The upper deck of a small indoor robot carries a round sensor housing and must lift off for service. Heights and radii are from the body's axis on its underside. The housing, 108 mm outside and 99 mm inside, has four M3 threads at radius 47, at 45° to the front, and two 3 mm pegs at radius 51.75, 105° to each side of the front. At the front a pillar's head, 22 mm wide, stands with its front face at radius 82; its neck is 6 mm deep, and a lip reaches 1.5 mm further back, starting 6.4 mm up. Two rear pillars, spanning radius 69 to 90, offer M3 threads at radius 74, 109° to each side of the front. Leads with an 18 mm wide plug pass through the middle. A camera above needs the rim to stay within radius 110. Its lead is held to the rim, 168° to the right of the front, by a cable tie 3.6 mm wide and 1 mm thick, which passes through the deck at radius 76 to 77. A hand may lean on the housing with 150 N, and 20 decks are needed a year.

Printing in ABS suits 20 a year and lets one piece have a clean face above and pockets below. It is printed face down. The disc is 180 mm across, flush with the rear pillars, and 6 mm thick to fit under the front lip with 0.4 mm to spare.

The front slot is 7.9 mm long, so the deck drops over the head and slides 1.5 mm forward under the lip. Two counterbored screws then hold the rear, and no front screw is needed.

Pockets 4 mm deep save about 50 cm³ high up on the robot. They leave a full-thickness ring from radius 41 to 55 under the housing's wall, four spokes, and solid lands at the pillars, where the load passes. The peg and screw holes for the housing are 3.6 mm, because printed pegs and screws must all enter together. A 36 mm hole with broken edges passes the plug. The cable tie has a slot of 4.6 by 2 mm, in a solid land of its own.

The model, in CadQuery:

```python
"""Top deck."""

import math
import cadquery as cq

PLAY = 0.2  # a side, between printed pieces
LEAD = 0.4  # lead-in and edge break
CLEAR = {2: 2.2, 2.2: 2.4, 2.5: 2.8, 2.9: 3.2, 3: 3.4, 4: 4.5}  # clearance holes
COARSE = {3: 3.6, 4: 4.8}  # ISO 273 coarse, where pegs and screws of two printed pieces go in together
PEG_D = 3
TOP_D, TOP_T, TOP_EDGE_R = 180, 6, 2
PILLAR_Y = -82
TENON_W = 22
TENON_T = 6
HOOK_LIP = 1.5
WALL_FROM, WALL_ARC = 96, 26  # the rear pillars' bearing and width
WALL_TOP_SCREW_R = 74
WALL_BEARINGS = (WALL_FROM + WALL_ARC / 2, -WALL_FROM - WALL_ARC / 2)
HEAD_BORE_D, HEAD_BORE_H = 7, 3.5
LEAD_HOLE_D = 36  # in the top deck
POCKET_RINGS, POCKET_DEPTH, POCKET_RIB, LAND = ((22, 41), (55, 85)), 4, 4, (46, 44)  # under the top deck
TIE_BEARING, TIE_R, TIE_W, TIE_T = -168, 77, 3.6, 1
TURRET_D = 108
TURRET_BORE = 99
TURRET_SCREW_R = 47
TURRET_BEARINGS = (45, 135, 225, 315)
TURRET_PEGS = (105, 255)


def polar(r, angle):
    return r * math.cos(math.radians(angle)), r * math.sin(math.radians(angle))


def round_body(r, bearing):
    """The place at that radius and bearing from the front."""
    return polar(r, bearing - 90)


deck = (
    cq.Workplane("XY")
    .circle(TOP_D / 2)
    .circle(LEAD_HOLE_D / 2)
    .extrude(TOP_T)
    .edges(cq.selectors.RadiusNthSelector(0))
    .chamfer(2 * LEAD)
    .faces(">Z")
    .edges(cq.selectors.RadiusNthSelector(-1))
    .fillet(TOP_EDGE_R)
    .faces("<Z")
    .edges(cq.selectors.RadiusNthSelector(-1))
    .chamfer(LEAD)
)

# pockets underneath save weight up here
rings = cq.Sketch()
for inner, outer in reversed(POCKET_RINGS):
    rings = rings.circle(outer).circle(inner, mode="s")
for angle in (45, 135):
    rings = rings.rect(TOP_D, POCKET_RIB, angle=angle, mode="s")
pockets = cq.Workplane("XY").placeSketch(rings).extrude(POCKET_DEPTH)
land = (
    cq.Workplane("XY")
    .rect(*LAND)
    .extrude(POCKET_DEPTH)
    .edges("|Z")
    .fillet(3)
    .translate((0, -TOP_D / 2, 0))
)
for b in (0, *WALL_BEARINGS, TIE_BEARING):
    pockets = pockets.cut(land.rotate((0, 0, 0), (0, 0, 1), b))
deck = deck.cut(pockets)

screw_holes = (
    cq.Workplane("XY")
    .pushPoints([round_body(TURRET_SCREW_R, b) for b in TURRET_BEARINGS])
    .circle(COARSE[3] / 2)
    .extrude(TOP_T)
)
peg_holes = (
    cq.Workplane("XY")
    .pushPoints([round_body((TURRET_D + TURRET_BORE) / 4, b) for b in TURRET_PEGS])
    .circle(COARSE[PEG_D] / 2)
    .extrude(TOP_T)
)
tenon_slot = (
    cq.Workplane("XY")
    .center(0, PILLAR_Y + (TENON_T - HOOK_LIP) / 2)
    .rect(TENON_W + 2 * PLAY, TENON_T + HOOK_LIP + 2 * PLAY)
    .extrude(TOP_T)
)
tie_slot = (
    cq.Workplane("XY")
    .center(0, -TIE_R + TIE_T)
    .rect(TIE_W + 1, 2 * TIE_T)
    .extrude(TOP_T)
    .rotate((0, 0, 0), (0, 0, 1), TIE_BEARING)
)
deck = deck.cut(screw_holes).cut(peg_holes).cut(tenon_slot).cut(tie_slot)

deck = (
    deck.faces(">Z")
    .workplane(origin=(0, 0, TOP_T))
    .pushPoints([round_body(WALL_TOP_SCREW_R, b) for b in WALL_BEARINGS])
    .cboreHole(CLEAR[3], HEAD_BORE_D, HEAD_BORE_H)
)

result = deck
```
